A desktop sorting arm has a tray in front that is pushed home for storage and drawn out 32 mm for work. This part joins the tray to the arm's base and gives the slide its two stops.

Datum: the tray's rear face when home, on the base's centre line, at desk level; y to the rear. The tray's own middle lies at x 3.15.

- Tray wall: 6.2 mm thick, M3 screws at x ±15.75, 20.5 mm above the desk. Edge strips leave heights 4 to 37 mm free.
- Base deck: underside 14 mm above the desk, front edge at y 5.1.
- Two M3 clamp screws come down through the deck at x ±5, y 11.1, into a threaded bar below.
- Nuts 5.5 mm across flats hang under the deck at x -21.1 and 23, y 37.9, and more at y 67.
- The tray weighs 0.3 kg, with its centre 42 mm ahead of its rear face. It rests on the desk, but hangs from this part when someone lifts the base. With the arm stretched out sideways, the tray also keeps the base from tipping, which twists this part with about 0.5 N m about y.
- 1,000 a year.

An angle does both jobs: a lip bolts to the tray's wall, and a tongue slides under the deck. It is laser-cut from 2 mm 5052 aluminium, bent once and anodised.

Two slots 35 mm long and 3.4 mm wide take the clamp screws. A 3 mm screw moves 35 - 3 = 32 mm in them, so the slot ends are the stops and need no extra piece. Both slots end level, so a tray drawn or pushed by its middle bears on both screws at either stop and stands square there. Between the stops it can turn a little until it is clamped, as the screws stand side by side.

The lip is 44 mm wide to hold screws 31.5 mm apart. Behind it the tongue narrows to 32 mm, which passes between the hanging nuts with nearly 2 mm to spare. It ends 53 mm from the tray, short of the next nuts, and still reaches about 10 mm past the screws when drawn out.

If the base is lifted with the tray out, 3 N acts 85 mm from the screws. Across the slotted section that gives 255 / (25.2 x 2² / 6), or about 15 MPa. The 0.5 N m twist gives about as much in shear, 3 x 500 / (25.2 x 2²).

The part in FreeCAD (millimetres):

```python
"""Tray bracket. z = 0 is the tongue's underside, 12 mm above the desk; x and y are as in the brief."""

import math

import FreeCAD as App
import Part
from FreeCAD import Vector

M3 = 3
M3_FREE = 3.4
EAR_ROW = 10
SHEET = 2
BEND_R = 2
CORNER_R = 2
PITCH = 6.3
BLOCK_T = 6.2
STRIP_T = PITCH / 2
WALL_ROWS = 5
TRAY_ROWS = 11


def span(holes):
    """A block's size over so many holes."""
    return (holes + 0.5) * PITCH


WALL_Y = span(TRAY_ROWS) / 2 + BLOCK_T / 2
WALL_Z = STRIP_T + span(WALL_ROWS) / 2
DECK = 16
TRAY_BACK, TRAY_OUT, TRAY_SCREW_Y = WALL_Y + BLOCK_T / 2, 32, 53.5
LIP_W, LIP_H, LIP_L, LIP_SCREW_X, SLIDE_W, SLIDE_L = 44, 13.5, 12, 2.5 * PITCH, 32, 53
SLIDE_Z = DECK - 2 * SHEET
TRAY_SCREWS = [(-EAR_ROW / 2, TRAY_SCREW_Y), (EAR_ROW / 2, TRAY_SCREW_Y)]

bend = BEND_R + SHEET

# Lip and bend, drawn as a section across x
x0 = -LIP_W / 2
inner_mid = bend - BEND_R * math.sqrt(0.5)
outer_mid = bend - bend * math.sqrt(0.5)
p1 = Vector(x0, 0, bend)
p2 = Vector(x0, 0, LIP_H)
p3 = Vector(x0, SHEET, LIP_H)
p4 = Vector(x0, SHEET, bend)
p5 = Vector(x0, bend, SHEET)
p6 = Vector(x0, bend, 0)
section = Part.Wire([
    Part.LineSegment(p1, p2).toShape(),
    Part.LineSegment(p2, p3).toShape(),
    Part.LineSegment(p3, p4).toShape(),
    Part.Arc(p4, Vector(x0, inner_mid, inner_mid), p5).toShape(),
    Part.LineSegment(p5, p6).toShape(),
    Part.Arc(p6, Vector(x0, outer_mid, outer_mid), p1).toShape(),
])
lip = Part.Face(section).extrude(Vector(LIP_W, 0, 0))
corners = [e for e in lip.Edges
           if abs(e.CenterOfMass.z - LIP_H) < 1e-4 and abs(abs(e.CenterOfMass.x) - LIP_W / 2) < 1e-4]
lip = lip.makeFillet(CORNER_R, corners)
for x in (-LIP_SCREW_X, LIP_SCREW_X):
    lip = lip.cut(Part.makeCylinder(M3_FREE / 2, bend + 2, Vector(x, -1, WALL_Z - SLIDE_Z), Vector(0, 1, 0)))

# Tongue
tongue = Part.makeBox(LIP_W, LIP_L - bend, SHEET, Vector(-LIP_W / 2, bend, 0))
tongue = tongue.fuse(Part.makeBox(SLIDE_W, SLIDE_L - bend, SHEET, Vector(-SLIDE_W / 2, bend, 0))).removeSplitter()
corners = [e for e in tongue.Edges
           if abs(e.BoundBox.ZLength - SHEET) < 1e-3 and e.CenterOfMass.y > LIP_L - 1]
tongue = tongue.makeFillet(CORNER_R, corners)

r = M3_FREE / 2
half = (TRAY_OUT + M3) / 2 - r
for x, y in TRAY_SCREWS:
    yc = y - TRAY_BACK + TRAY_OUT / 2
    a = Vector(x + r, yc - half, -1)
    b = Vector(x + r, yc + half, -1)
    c = Vector(x - r, yc + half, -1)
    d = Vector(x - r, yc - half, -1)
    slot = Part.Wire([
        Part.LineSegment(a, b).toShape(),
        Part.Arc(b, Vector(x, yc + half + r, -1), c).toShape(),
        Part.LineSegment(c, d).toShape(),
        Part.Arc(d, Vector(x, yc - half - r, -1), a).toShape(),
    ])
    tongue = tongue.cut(Part.Face(slot).extrude(Vector(0, 0, SHEET + 2)))

result = lip.fuse(tongue).removeSplitter()
Part.show(result)
```
